Two tube lamps of 0.85 kg each light a wet blast cabinet through a pane in its roof, and each of two identical supports, 80 a year in all, carries one end of both, in the dry under a cover. From the pane's centreline the lamps lie 95 mm to either side and hang from clamps, each with a flat foot with two 5.5 mm holes 62 mm apart across the lamp; the tube's axis is 32 mm below that foot and the clamp reaches 21.5 mm lower still. The support has to straddle a glazing frame 480 mm wide, whose studs rise 22 mm above the roof, and stand on two M6 studs in the roof at ±278 mm, within a cover that is 706 mm wide and 121 mm high inside.

A strip folded into a hat spans the glazing frame and gives the lamps a flat face to hang from. It is 304 sheet, 30 x 3 mm, laser-cut and folded four times with one inside radius of 4 mm.

The uprights are 510 mm apart inside, 15 mm clear of the frame on each side. The underside of the top is 85 mm above the roof. The lamps' lowest point is then 85 − 32 − 21.5 = 31.5 mm up, over the studs' tips, and the bridge's top at 88 mm stays 33 mm below the cover.

Four 5 mm holes, at ±64 and ±126 mm, take press-in studs for the clamps. Each foot reaches 32 mm out from the upright, with a 6.6 mm hole 20 mm outside it, where a socket fits over the nut.

The load is small. Half of two lamps is 8.3 N; taken at mid-span it gives 8.3 x 510 / 4 = 1,060 N·mm on 37.5 mm³ at a hole, or 28 MPa.

The part in build123d (millimetres):

```python
"""Lamp bridge."""

import math
from build123d import *

M3 = (3, 0.5)
M4 = (4, 0.7)
M5 = (5, 0.8)
M6 = (6, 1)
M8 = (8, 1.25)
M10 = (10, 1.5)
M16_FINE = (16, 1.5)
M20_FINE = (20, 1.5)
BARREL = (22, 1.5)
CLEAR = {M3: 3.4, M4: 4.5, M5: 5.5, M6: 6.6, M8: 9, M10: 11, M16_FINE: 16.2, M20_FINE: 20.2, BARREL: 22.3}  # holes for screws to ISO 273, for glands and for panel devices
SHEET, SHEET_R = 3, 4  # thickness of the strip; inside bend radius
SEAM_GAP = 0.3
LAMP_HOLES = 62
LAMP_X = 95
LAMP_STUDS = [(side * LAMP_X + k * LAMP_HOLES / 2, 0) for side in (-1, 1) for k in (-1, 1)]  # along a bridge
BRIDGE_SPAN, BRIDGE_H, BRIDGE_FOOT, BRIDGE_W, BRIDGE_HOLES = 510, 85, 35, 30, 556


def tan(degrees):
    return math.tan(math.radians(degrees))


BOTH = (-1, 1)
UP = (Align.CENTER, Align.CENTER, Align.MIN)
CUT = Mode.SUBTRACT


def normal_of(corners):
    return sum((a.cross(b) for a, b in zip(corners, corners[1:] + corners[:1])), Vector()).normalized()


def inset(corners, amounts):
    """A flat polygon with each side moved inward by its own amount."""
    normal, moved = normal_of(corners), []
    for k, here in enumerate(corners):
        a, b = normal.cross(here - corners[k - 1]).normalized(), normal.cross(corners[(k + 1) % len(corners)] - here).normalized()
        c = a.dot(b)
        moved.append(here + (a * (amounts[k - 1] - c * amounts[k]) + b * (amounts[k] - c * amounts[k - 1])) / (1 - c * c))
    return moved


def folded(faces, side, t, r):
    """Sheet metal from the sharp-cornered faces of one of its sides. The metal lies toward `side` of the first face; each further
    face is bent, with inside radius r, from the first that shares an edge with it. Other shared edges are corner seams."""
    faces = [[Vector(p) for p in face] for face in faces]
    sides = lambda face: list(zip(face, face[1:] + face[:1]))
    if normal_of(faces[0]).dot(Vector(side)) < 0:
        faces[0].reverse()
    setbacks, bends = [[0] * len(face) for face in faces], []
    for i, face in enumerate(faces[1:], 1):
        shared = [(j, k, edge) for j in range(i) for k, edge in enumerate(sides(faces[j])) if edge in sides(face) or edge[::-1] in sides(face)]
        if shared[0][2] in sides(face):
            face.reverse()
        for j, k, edge in shared:
            setbacks[j][k] = setbacks[i][sides(face).index(edge[::-1])] = SEAM_GAP
        j, k, edge = shared[0]
        m, n0, n1 = sides(face).index(edge[::-1]), normal_of(faces[j]), normal_of(face)
        along = (edge[1] - edge[0]).normalized()
        to_centre = -r if n0.cross(n1).dot(along) > 0 else r + t
        setbacks[j][k] = setbacks[i][m] = abs(to_centre) * tan(n0.get_angle(n1) / 2)
        bends.append((j, k, i, m, n0, n1, along, to_centre))
    flats = [inset(face, amounts) for face, amounts in zip(faces, setbacks)]
    solids = [Solid.extrude(Face(Wire.make_polygon(flat)), normal_of(flat) * t) for flat in flats]
    for j, k, i, m, n0, n1, along, to_centre in bends:
        (a, b), (d, c) = sides(flats[j])[k], sides(flats[i])[m]
        start, end = max(0, (c - a).dot(along)), min((b - a).dot(along), (d - a).dot(along))
        centre = a + along * start + n0 * to_centre
        near, far = ([centre + n * (depth - to_centre) for n in (n0, (n0 + n1).normalized(), n1)] for depth in (0, t))
        rim = Wire([Edge.make_three_point_arc(*near), Edge.make_line(near[2], far[2]), Edge.make_three_point_arc(*far[::-1]), Edge.make_line(far[0], near[0])])
        solids.append(Solid.extrude(Face(rim), along * (end - start)))
    return solids[0].fuse(*solids[1:], tol=1e-4) if bends else solids[0]


def strip(lines, side, t, r):
    """Sheet metal bent along parallel lines, each given by its two ends."""
    return folded([a + b[::-1] for a, b in zip(lines, lines[1:])], side, t, r)


def round_bar(d, z0, z1, at=((0, 0),), mode=Mode.ADD):
    """Feature: a cylinder from z0 to z1 at each place."""
    with Locations(*at):
        with Locations((0, 0, z0)):
            Cylinder(d / 2, z1 - z0, align=UP, mode=mode)


def bore(d, z0, z1, at=((0, 0),)):
    """Feature: a hole from z0 to z1 at each place."""
    round_bar(d, z0, z1, at, CUT)


x, toe = BRIDGE_SPAN / 2, BRIDGE_SPAN / 2 + BRIDGE_FOOT
lines = [[(u, y, z) for y in (-BRIDGE_W / 2, BRIDGE_W / 2)] for u, z in ((-toe, 0), (-x, 0), (-x, BRIDGE_H), (x, BRIDGE_H), (x, 0), (toe, 0))]
with BuildPart() as bridge:
    add(strip(lines, (0, 0, 1), SHEET, SHEET_R))
    bore(CLEAR[M6], 0, SHEET, [(side * BRIDGE_HOLES / 2, 0) for side in BOTH])
    bore(M5[0], BRIDGE_H, BRIDGE_H + SHEET, LAMP_STUDS)

result = bridge.part
```
